On a robot's left side frame, a level beam ends against an upright post that carries the track's front wheel. A plate on their flush inner faces is to tie them together.

Datum: the beam's lower edge at the post's rear face; (forward, up) in mm.

- Beam: 40 high, reaching back from 0. M6 threads at (−60, 20) and (−20, 20).
- Post: 50 wide, from 0 forward. M6 threads at (13, −19) and (37, −19).
- The wheel's axle is clamped from this side by a nut that stands out of the post, on a 24 mm washer sunk in it. Their centre moves from (25, 17) to (25, 51), and both must stay free.
- A sliding block passes 9.5 mm from the tubes' faces.
- The belt pulls the post back with 440 N, 63 mm to the outer side of its middle, and so tries to twist it. The post is also bolted at its foot.
- One a year.

The passing block leaves 9.5 mm for plate and screw heads together. A 5 mm plate with countersunk M6 screws keeps 4.5 mm free, where button heads would take another 3.3 mm. The countersinks are 3.4 mm deep, so they stay within the plate.

The belt's twist is 440 × 0.063 = 28 N·m. If the post's foot gave no help, the two post screws, 24 mm apart, would each see 28 / 0.024 = 1.2 kN, modest for M6. The plate beside them would see 28,000 / 137 = 204 MPa, and through the rear one's countersunk hole, which leaves a section modulus of 93 mm³, 28,000 / 93 = 301 MPa. 6061-T6 yields at 240 MPa, so the foot must help.

The outline is a strip along the beam with a leg down to the post screws. It is cut away round the wheel's clamp, 5 mm clear of the washer below and behind over its whole travel. 

It is laser-cut from 6061-T6 plate, and the four holes are then drilled and countersunk on the side that the block passes.

The model, in CadQuery:

```python
"""Left gusset. X runs forward and Y up, with the brief's datum at (660, 241); z = 0 lies on the tubes' faces."""

import cadquery as cq

LEFT, RIGHT = -1, 1
SIDES = (LEFT, RIGHT)
CLEAR = {2: 2.4, 3: 3.4, 4: 4.5, 5: 5.5, 6: 6.6, 8: 9.0}  # ISO 273 medium
SINK = {4: 8.96, 5: 11.2, 6: 13.44}  # ISO 10642 heads
IDLER_AT = (685, 286)
TUBE_H = 50
BEAM_H = 40
PLATE_T = 5
BEAM_Z, BEAM_Y = 261, (75, IDLER_AT[0] - TUBE_H / 2)
POST_BOLT_Y = 12
MID_POST_TOP = BEAM_Z - BEAM_H / 2
GUSSET_BEAM_Y, GUSSET_POST_Z, GUSSET_KNEE = (600, 640), 222, 14  # the gusset lies on the inner faces of beam and post


def outline(points, radius):
    """A polygon, its corners rounded."""
    return cq.Sketch().polygon([*points, points[0]]).vertices().fillet(radius).reset()


FRONT_POST_NUTS = [(way * POST_BOLT_Y, GUSSET_POST_Z) for way in SIDES]
GUSSET_HOLES = [(y, BEAM_Z) for y in GUSSET_BEAM_Y] + [(IDLER_AT[0] + y, z) for y, z in FRONT_POST_NUTS]


def gusset_blank():
    """Cut away where the idler's clamp nut travels."""
    rear, post, front, foot = GUSSET_BEAM_Y[0] - 14, BEAM_Y[1], IDLER_AT[0] + TUBE_H / 2, GUSSET_POST_Z - 14
    return outline([(rear, BEAM_Z + BEAM_H / 2), (rear, MID_POST_TOP), (post - GUSSET_KNEE, MID_POST_TOP), (post, MID_POST_TOP - GUSSET_KNEE), (post, foot), (front, foot),
                    (front, MID_POST_TOP), (post + 8, MID_POST_TOP), (post + 8, BEAM_Z + 3), (post - 4, BEAM_Z + BEAM_H / 2)], 4)


result = (
    cq.Workplane("XY")
    .placeSketch(gusset_blank())
    .extrude(PLATE_T)
    .faces(">Z")
    .workplane(origin=(0, 0, PLATE_T))
    .pushPoints(GUSSET_HOLES)
    .cskHole(CLEAR[6], SINK[6], 90)
)
```
